Two drawers run side by side under a cabinet's top, and one upright between them carries the inner runner of each.

- Datum: the upright's middle plane is x = 0; z is measured from the deck it stands on, y from the cabinet's front.
- The top's underside is at z = 220. It presses down with 165 N and must be locked from inside a drawer opening.
- The deck is 18 thick, begins at y = 40 and can be reached from below during assembly.
- A rail fills y 22 to 40 up to z = 40. The back's front face is at y = 382.
- The runners need faces at x = -9 and +9. Each is 350 long, starts at y = 30 and is centred on z = 128. Holes lie 37, 69, 149, 181, 277 and 309 from its front end; three 3.5 x 13 screws each, through 1.2 mm steel.
- Each loaded drawer weighs 90 N.
- 2,000 cabinets a year, one upright in each.

Screws from two runners meet in one 18 mm board here. Each reaches 11.8 mm into it, past the middle, so they can't share an axis. I give one runner the holes at 37, 149 and 277 and the other those at 69, 181 and 309, which keeps the screws 32 mm apart.

All six pilots are 2.5 mm and go right through. They are drilled from one face together with the cam bores, so the board isn't turned over on the router.

The material is 18 mm faced MDF, 342 deep and 220 high. It begins at y = 40, behind the rail, and its front edge has a 1 mm ABS band.

At the foot, two dowels locate it and two screws come up through the deck. At the head, two dowels and two cams hold the top. The cams open to one face, where a screwdriver reaches them through the drawer opening. Both ends are bored in a jig.

CAD program (FreeCAD, mm):

```python
"""Drawer divider."""

import FreeCAD as App
import Part
from FreeCAD import Vector

HEIGHT = 1280
T = 18
BAND = 1  # thickness of the ABS edge band
SETBACK = 22  # of the rail, from the cabinet's front
TOP_Z = HEIGHT - T
DECK_Z = 1024  # lower edge of the rail
BACK_Y = 382
RUNNER_Y = 30
RUNNER_HOLES = {1: (37, 149, 277), -1: (69, 181, 309)}  # left and right use different holes, so that screws miss in the divider
BOX_H, BOX_Z = 140, 1100
RUNNER_Z = BOX_Z + BOX_H / 2
FIXING_Y, DOWEL_Y = (110, 310), (78, 342)
DOWEL_D = 8
DOWEL_L = 30
DOWEL_IN_FACE = 10
CAM_D, CAM_REACH, CAM_FOOT = 15, 34, 4.5  # cam connector 15/34; its foot lies below the bolt's axis
BOLT_HOLE_D = 8
SCREWS = {  # diameter, length, pilot, clearance
    "Carcass screw": (5, 50, 3.5, 5.5),
    "Runner screw": (3.5, 13, 2.5, 4),
}
SIDES = (-1, 1)

UP, DOWN, ACROSS = Vector(0, 0, 1), Vector(0, 0, -1), Vector(-1, 0, 0)

z0 = DECK_Z + T
top = TOP_Z - z0
front = SETBACK + T + BAND
dowel_depth = DOWEL_L - DOWEL_IN_FACE + 2
_, screw_length, screw_pilot, _ = SCREWS["Carcass screw"]

divider = Part.makeBox(T, BACK_Y - front, top, Vector(-T / 2, front, 0))
holes = []

# Lower edge: dowels and screws
for y in DOWEL_Y:
    holes.append(Part.makeCylinder(DOWEL_D / 2, dowel_depth, Vector(0, y, 0), UP))
for y in FIXING_Y:
    holes.append(Part.makeCylinder(screw_pilot / 2, screw_length - T + 0.5, Vector(0, y, 0), UP))

# Upper edge: dowels and cam connectors
for y in DOWEL_Y:
    holes.append(Part.makeCylinder(DOWEL_D / 2, dowel_depth, Vector(0, y, top), DOWN))
for y in FIXING_Y:
    holes.append(Part.makeCylinder(CAM_D / 2, T / 2 + CAM_FOOT, Vector(T / 2, y, top - CAM_REACH), ACROSS))
    holes.append(Part.makeCylinder(BOLT_HOLE_D / 2, CAM_REACH - CAM_D / 4, Vector(0, y, top), DOWN))

# Runner screws, from both sides
runner_ys = [RUNNER_Y + y for hand in SIDES for y in RUNNER_HOLES[hand]]
for y in runner_ys:
    holes.append(Part.makeCylinder(SCREWS["Runner screw"][2] / 2, T, Vector(T / 2, y, RUNNER_Z - z0), ACROSS))

for hole in holes:
    divider = divider.cut(hole)

result = divider
Part.show(result)
```
